Double-acting piston for the air cylinder of a gate valve. Where it lands also sets how far a toggle passes dead centre, so it must be adjustable. Heights count from the cylinder floor, with the piston resting on it.

- Bore: 63 mm. Cover face at 55, with a recess 12 mm across and 2 mm deep for the rod's tip; stroke 31 mm.
- Air holes in the bore wall: 1 mm at height 2, and 2 mm at height 52.5. Neither may be shut off at the ends of the stroke.
- Rod: 12 mm up to height 7.2, with a sloped end, then M8 up to 24.7. A thin M8 nut, 13 mm across flats and 4 mm high, locks the setting.
- Setting range: 0.8 mm either way, done from the cover end with the cover off.
- Bought seals: O-rings 57.5 × 3 and 11.5 × 2; PTFE guide strip 4 × 1.5 mm.
- Air: 4 to 7 bar, so up to 2,180 N.
- 40,000 cycles; 180 °C when idle; 1,000 a year.

Cover face and stroke leave 55 - 31 = 24 mm for the piston's length. It is round throughout, so it is turned, in 6061 to keep the moving mass low.

The full diameter runs only from height 4 to 18. Below it a 24 mm nose lands on the floor, and above it a 40 mm boss meets the cover; the space round each keeps the air holes open. Inside its chamfer, the nose bears 2,180 N on about 300 mm², or 7.3 MPa.

The metal is 62.6 mm across. The PTFE strip in its groove reaches 62.9 mm, so it touches the bore before the aluminium does. The 58 mm groove squeezes the 3 mm O-ring by 0.5 mm, or 17%.

The hub is bored 8 mm deep, 0.8 mm more than the rod fills, and has its own O-ring, because air could otherwise leak along the thread. Twelve millimetres of M8 thread follow. Two 4 mm holes, 31 mm apart, take a pin spanner for setting. The nut sits in a 22 mm recess, flush with the boss.

CAD program (build123d, mm):

```python
"""Piston. With the cover off, screwing it along its rod sets how far the toggle passes dead centre; the nut then jams it."""

from build123d import *

EDGE = 0.5
FLANGE_D = 165
COVER_X = 408
REGISTER_H = 2
STROKE = 31
FLOOR_X = 342
FLOOR_L = 9
PISTON_X = FLOOR_X + FLOOR_L
PISTON_L = COVER_X - REGISTER_H - STROKE - PISTON_X
PISTON_D, PISTON_SKIRT, PISTON_NOSE, PISTON_BOSS, HUB_DEPTH, NUT_SEAT, NUT_ROOM = 62.6, (4, 18), 24, 40, 8, 20, 22
BAND_GROOVE, PISTON_GROOVE, HUB_GROOVE = (59.9, 6, 10), (58, 12, 16), (15.2, 1.5, 4.2)
SPANNER_HOLE = 4
SPANNER_PITCH = 31
SPANNER_DEPTH = 5
ROD_D = 12
CUT = Mode.SUBTRACT


def disc(d, z0, z1, mode=Mode.ADD):
    with Locations((0, 0, (z0 + z1) / 2)):
        Cylinder(d / 2, abs(z1 - z0), mode=mode)


def groove(root, z0, z1):
    disc(2 * FLANGE_D, z0, z1, CUT)
    disc(root, z0, z1)


def rims(piece, *circles):
    """The round edges of these (diameter, height)."""
    return [e for e in piece.edges().filter_by(GeomType.CIRCLE)
            if any(abs(2 * e.radius - d) < 0.1 and abs(e.arc_center.Z - z) < 0.01 for d, z in circles)]


with BuildPart() as p:
    disc(PISTON_NOSE, 0, PISTON_SKIRT[0])
    disc(PISTON_D, *PISTON_SKIRT)
    disc(PISTON_BOSS, PISTON_SKIRT[1], PISTON_L)
    groove(*BAND_GROOVE)
    groove(*PISTON_GROOVE)
    disc(8, 0, PISTON_L, CUT)
    disc(ROD_D, 0, HUB_DEPTH, CUT)
    disc(*HUB_GROOVE, CUT)
    disc(NUT_ROOM, NUT_SEAT, PISTON_L, CUT)
    chamfer(rims(p, *[(PISTON_D, z) for z in PISTON_SKIRT], (PISTON_NOSE, 0), (PISTON_BOSS, PISTON_L)), EDGE)
    with GridLocations(0, SPANNER_PITCH, 1, 2):
        disc(SPANNER_HOLE, PISTON_L - SPANNER_DEPTH, PISTON_L, CUT)

result = p.part
```
